An inspection ROV looks out through a clear dome, and this part holds the dome to the bow flange. Measured forward from the flange's face, the dome has a rim Ø139.6 × 5 mm with eight 3.8 mm holes on a 132 mm circle, then a Ø120 mm body that blends into the rim with a 1.5 mm radius; its crown stands 68 mm ahead of that face. The flange is Ø140 mm and 10 mm thick, with eight M3 threads 7 mm deep under those holes; its rearmost 1.5 mm is a step for a prying blade and must stay open. The rim has to squeeze a 2 mm O-ring evenly into a 1.5 mm deep groove. At 300 m the water presses the dome home, so the part's real loads are that squeeze and knocks against pipe walls, in fresh and salt water. We need 20 a year.

The ring has to press evenly, centre the dome and meet a wall alongside before the dome does. I turn it from 6061-T6 and anodise it against salt water.

A 5 mm web bears on the dome's rim. Its 122 mm bore is chamfered by 1 mm at the back, so it clears the blend at the dome's root and never loads it. Eight M3 × 16 screws pass 5 mm of web and 5 mm of rim, which leaves 6 mm in the thread.

A skirt bored to 140.3 mm reaches 8 mm back over the flange. It centres the ring and stops short of the prying step.

In front, a rim stands 5 mm above the web, higher than the 1.65 mm button heads, so a pipe wall meets the rim before the heads. It doesn't guard the dome head-on: the crown stands 68 - 15 = 53 mm beyond the rim and takes that knock itself, so the pilot has to keep off walls ahead. The heads reach 68.9 mm from the axis and the rim's bore only 68 mm, so each head gets a 6 mm scallop. The outside is 147 mm with a 4 mm front radius that slides over joints.

The part in CadQuery (millimetres):

```python
"""Dome ring."""

import cadquery as cq

CLEAR = {2: 2.4, 2.5: 2.9, 3: 3.4, 4: 4.5, 5: 5.5}
EDGE = 0.5
TUBE_D = 140
BOLT_R = 66
BOLT_COUNT = 8
BOLT_START = 22.5
DOME_WALL = 5
RETAINER_D, RETAINER_BORE, RETAINER_SKIRT, RETAINER_T, RETAINER_RIM, RETAINER_RIM_BORE, RETAINER_ROUND = 147, 122, 8, 5, 15, 136, 4
SCALLOP_D, SCALLOP_R = 6, BOLT_R + 0.3  # room for the screw heads in the dome ring's rim

SKIRT_ROUND = 2.5
RIM_BORE_ROUND = 1.2

ring = (
    cq.Workplane("XZ")
    # recess
    .moveTo(RETAINER_BORE / 2, DOME_WALL + 1)
    .lineTo(RETAINER_BORE / 2, DOME_WALL + RETAINER_T)
    .lineTo(RETAINER_RIM_BORE / 2, DOME_WALL + RETAINER_T)
    .lineTo(RETAINER_RIM_BORE / 2, RETAINER_RIM - RIM_BORE_ROUND)
    .tangentArcPoint((RETAINER_RIM_BORE / 2 + RIM_BORE_ROUND, RETAINER_RIM), relative=False)
    # outside
    .lineTo(RETAINER_D / 2 - RETAINER_ROUND, RETAINER_RIM)
    .tangentArcPoint((RETAINER_D / 2, RETAINER_RIM - RETAINER_ROUND), relative=False)
    .lineTo(RETAINER_D / 2, SKIRT_ROUND - RETAINER_SKIRT)
    .tangentArcPoint((RETAINER_D / 2 - SKIRT_ROUND, -RETAINER_SKIRT), relative=False)
    # seat
    .lineTo(TUBE_D / 2 + 0.15 + EDGE, -RETAINER_SKIRT)
    .lineTo(TUBE_D / 2 + 0.15, EDGE - RETAINER_SKIRT)
    .lineTo(TUBE_D / 2 + 0.15, DOME_WALL)
    .lineTo(RETAINER_BORE / 2 + 1, DOME_WALL)
    .close()
    .revolve(360, (0, 0, 0), (0, 1, 0))
)

bolts = (
    cq.Workplane("XY", origin=(0, 0, DOME_WALL))
    .polarArray(BOLT_R, BOLT_START, 360, BOLT_COUNT)
    .circle(CLEAR[3] / 2)
    .extrude(RETAINER_T)
)
scallops = (
    cq.Workplane("XY", origin=(0, 0, DOME_WALL + RETAINER_T))
    .polarArray(SCALLOP_R, BOLT_START, 360, BOLT_COUNT)
    .circle(SCALLOP_D / 2)
    .extrude(RETAINER_RIM - DOME_WALL - RETAINER_T)
)

result = ring.cut(bolts).cut(scallops)
```
